- Job: close the left side of a hypoxia cabinet and carry its exhaust and condensate fittings.
- Datum (depth, height): this wall's lower front corner; bench.
- Outline: foot at 8 mm, top at 532, rear at 580. The front leans back 14° and bends over at the top with a 20 mm outer radius.
- Inside: a 110 mm square cooling plate at (400, 237), fan-cooled from outside; below it a gutter, its floor at height 161, drains to an outside tank at depths 412 to 442.
- Fittings from outside: two M20 x 1.5 exhaust valves at (552, 230) and (552, 272); M12 x 1.5 cable gland at (545, 345); tapered 18/24 mm bung at (262, 434).
- An outer cover takes six M4 screws, put through this wall from inside with nylon sealing washers under their heads, 20 mm behind the front's face, 105 to 505 mm up the slope.
- Loads: 1 kPa; 248 N at a 160 x 60 mm lifting grip.
- Humid gas at 40 °C; 150 a year.

This wall is a pressure boundary with many openings, all reachable from one face, so it is CNC-routed from a single acrylic sheet and cemented in.

The sheet is 6 mm thick. At 1 kPa a panel about 504 mm square sees 0.29 x 0.001 x (504/6)² = 2 MPa. Tripled at the edge of an opening, that is 6 MPa, which acrylic bears. The same 6 mm gives the valves and the gland four turns of their 1.5 mm thread; their own seals close on the outer face.

Behind the cooling plate is a 90 mm round hole. It opens just over half of the plate to the fan and still leaves a 10 mm lap at the narrowest points for the sealing bed.

The drain is a slot 30 x 10 mm with its lower edge level with the gutter's floor, so no water stands behind a step. The cover's six screw holes are 4.5 mm. The upper front corner has a 20 mm radius to follow the bent front.

CAD program (OpenSCAD, mm):

```openscad
// Left wall.

$fn = 96;

THIN = 6;
SLOPE = 14;  // lean of the front
BROW = 20;   // radius of the front into the top
BASE = 8;
TOP = 532;
REAR = 580;
CUTTER_R = 3.2;  // inside corners
CLEAR_4 = 4.5;
CABLE_PORT = [262, 434];
CABLE_PORT_D = 20;
COOLER = [80, 71.5];
COVER_SCREWS = [for (k = [0:5]) [105 + 80 * k, -20]];  // s, n
CONDENSER = [400, 237];
GUTTER_Z = [155, 177];
DRAIN_Y = [412, 442];
WALL_GLAND = [545, 345];
EXHAUSTS = [[552, 230], [552, 272]];

function front_y(z, n = 0) = (z - BASE) * tan(SLOPE) - n / cos(SLOPE);

function front_yz(s, n) = [
    s * sin(SLOPE) - n * cos(SLOPE),
    BASE + s * cos(SLOPE) + n * sin(SLOPE)
];

function about(middle, size) = [middle - size / 2, middle + size / 2];

module rect(u, v, r) {
    offset(r) offset(delta = -r)
        translate([u[0], v[0]])
            square([u[1] - u[0], v[1] - v[0]]);
}

module holes(d, points) {
    for (at = points)
        translate(at) circle(d = d);
}

// A side panel with a sloping front edge, rounded into the top.
module gable(foot, top, r) {
    hull() {
        polygon([[front_y(foot), foot], [REAR, foot], [REAR, top]]);
        translate([front_y(top - r, -r), top - r]) circle(r);
    }
}

linear_extrude(THIN)
    difference() {
        gable(BASE, TOP, BROW);
        holes(CLEAR_4, [for (at = COVER_SCREWS) front_yz(at[0], at[1])]);
        holes(CABLE_PORT_D, [CABLE_PORT]);
        holes(COOLER[0] + 10, [CONDENSER]);
        holes(12, [WALL_GLAND]);
        holes(20, EXHAUSTS);
        rect(DRAIN_Y, about(GUTTER_Z[0] + THIN + 5, 10), CUTTER_R);
    }
```
